Under the battery of a racing drone lies a bare circuit board that carries the full supply current; something must keep the pack off the copper and stop it sliding. The pack is 35 mm wide, 72 mm long and weighs 115 g, and it is pushed in from behind at a tilt, so it may scrape the board. Measured back from the pack's front end, two strap slots 4 mm wide run from 1 to 28 mm, centred 17.5 mm either side of the middle, and a bracket blocks the board at 89.5 mm. Landings reach ten times gravity; 1,500 pieces a year.

In a landing the pack pushes with 0.115 kg x 98 m/s² = 11 N, and the strap needs friction under the pack to help it. EPDM rubber grips, insulates and stands up to the scraping. A flat piece like this is die-cut from self-adhesive sheet.

It is 0.5 mm thick, since it only has to separate and grip, and every bit of height is taken from the pack's way in. Between the strap slots it is 30 mm wide, which leaves 0.5 mm to each slot's inner edge, so the strap runs free. Behind the slots it widens to the pack's 35 mm.

It ends at 88 mm, 16 mm behind the pack, so a pack that drops early on its way in meets rubber and not the board. The corners are rounded by 2 mm, because sharp ones would peel.

CAD program (build123d, mm):

```python
"""Battery pad. y runs to the rear, and the pack's front end is at y = 7; the board's top is z = 0."""

from functools import cache
from build123d import *

STRAP_SLOT_Y = 21.5
STRAP_SLOT = (27, 4)
BATTERY, BATTERY_FRONT = (35, 72, 23), 7
GRIP_T, GRIP_WAIST, GRIP_REAR = 0.5, 30, 95  # rubber under the pack and along its way in


def mirrored(half):
    """A closed outline from its +x half."""
    return [*half, *((-x, y) for x, y in reversed(half))]


@cache
def grip_outline():
    """Narrow between the strap's slots, as wide as the pack behind them."""
    shoulder, side = STRAP_SLOT_Y + STRAP_SLOT[0] / 2 + 1, BATTERY[0] / 2
    with BuildSketch(mode=Mode.PRIVATE) as outline:
        Polygon(*mirrored([(GRIP_WAIST / 2, BATTERY_FRONT + 0.5), (GRIP_WAIST / 2, shoulder), (side, shoulder + 3), (side, GRIP_REAR)]), align=None)
        fillet(outline.vertices(), 2)
    return outline.sketch


with BuildPart() as pad:
    extrude(grip_outline(), amount=GRIP_T)

result = pad.part
```
